One screw locks a scanner module to a robot's back. It is worked in the field, often with gloves, and must not shake loose while driving.

Measured from the front face of the module's foot, along the screw's axis:

- The foot's wall is 8 mm thick and threaded M8 × 1.25.
- The fixed post behind it starts at 11.5 mm. It has a 90° conical seat, 9 mm wide at its mouth and 0.5 mm below the screw's axis. The screw must press into it and force the foot down.
- A sprung ball, 2.5 mm across, stands 2.25 mm out of the foot's face, 7.5 mm from the axis. Its sleeve, 4 mm across, stands out 1.45 mm. When the screw is tight, the head must clear the sleeve and still meet the ball.
- A metal plate lies 12 mm below the axis.
- The scanner's housing overhangs the screw. Its underside lies 11.5 mm above the axis as far as 9 mm out from the foot's face, and slopes up from there.
- A 5 mm hexagon key must also fit, for a stuck screw.
- Rain and mud; 150 a year.

Rain and a thread that is used often point to stainless. 303 turns well, and at 150 a year the screw is turned from bar, with milled flutes and a broached socket.

The shank is 16 mm long and ends in a 90° cone with a 2.5 mm flat. Since the seat lies lower than the screw, the cone bears on one flank and pushes the foot down. A 2 mm relief under the head lets the thread run out.

The head is 22 mm across, which leaves 1 mm over the plate and 0.5 mm under the housing, and 19 mm long for a gloved grip, with six flutes 1.8 mm deep. A dish 14 mm wide and 10 mm deep lightens it and leads to the 5 mm hexagon.

The cone goes 2.75 mm into its seat, so the head stops 16 - 11.5 - 2.75 = 1.75 mm from the foot, 0.3 mm clear of the ball's sleeve. Twelve dimples on the underside, at 7.5 mm radius, catch the ball. Each click is 1.25 / 12 = 0.1 mm of travel, so the screw stays close to where the hand left it.

The part in CadQuery (millimetres):

```python
"""Dock thumb screw. z = 0 is the head's underside, 1.75 mm in front of the foot's face when tight; the shank points to -z."""

import math
import cadquery as cq

CONE_TIP = 2.5
KNOB_D = 22
KNOB_H = 19
KNOB_THREAD = 8
KNOB_L = 16
KNOB_RELIEF_D = 6.2
KNOB_RELIEF_W = 2
FLUTES, FLUTE_D, FLUTE_DEEP, KNOB_DISH, KNOB_DISH_DEEP, KNOB_KEY, KNOB_KEY_DEEP = 6, 8.5, 1.8, 14, 10, 5, 5  # for the fingers, and for a hexagon key
DETENTS = 12
DETENT_R = 7.5
DETENT_D = 2


def turned(points):
    """A round piece about z, from the (diameter, z) corners of its half section."""
    half = cq.Workplane("XZ").polyline([(d / 2, z) for d, z in points]).close()
    return half.revolve(360, (0, 0, 0), (0, 1, 0))


KNOB_OUTSIDE = [(CONE_TIP, -KNOB_L), (KNOB_THREAD, (KNOB_THREAD - CONE_TIP) / 2 - KNOB_L), (KNOB_THREAD, -KNOB_RELIEF_W),
                (KNOB_RELIEF_D, -KNOB_RELIEF_W), (KNOB_RELIEF_D, 0), (KNOB_D - 1.6, 0), (KNOB_D, 0.8),
                (KNOB_D, KNOB_H - 0.8), (KNOB_D - 1.6, KNOB_H)]
FLUTE_R, DETENT_CORE = (KNOB_D + FLUTE_D) / 2 - FLUTE_DEEP, 1
DISH_FLOOR = KNOB_H - KNOB_DISH_DEEP

screw = turned([(0, -KNOB_L), *KNOB_OUTSIDE, (KNOB_DISH, KNOB_H), (KNOB_DISH, DISH_FLOOR), (0, DISH_FLOOR)])

flutes = cq.Workplane("XY").polarArray(FLUTE_R, 0, 360, FLUTES).circle(FLUTE_D / 2).extrude(KNOB_H)
screw = screw.cut(flutes)

dish_floor = cq.Workplane("XY", origin=(0, 0, DISH_FLOOR))
hex_socket = dish_floor.polygon(6, (KNOB_KEY + 0.1) / math.cos(math.pi / 6)).extrude(-KNOB_KEY_DEEP)
core = dish_floor.circle(KNOB_KEY / 2).extrude(-(KNOB_KEY_DEEP + 1))
screw = screw.cut(hex_socket).cut(core)

# detents in the head's underside
screw = (
    screw.copyWorkplane(cq.Workplane("YX"))
    .polarArray(DETENT_R, 0, 360, DETENTS)
    .cskHole(DETENT_CORE, DETENT_D, 90, depth=DETENT_CORE)
)

result = screw
```
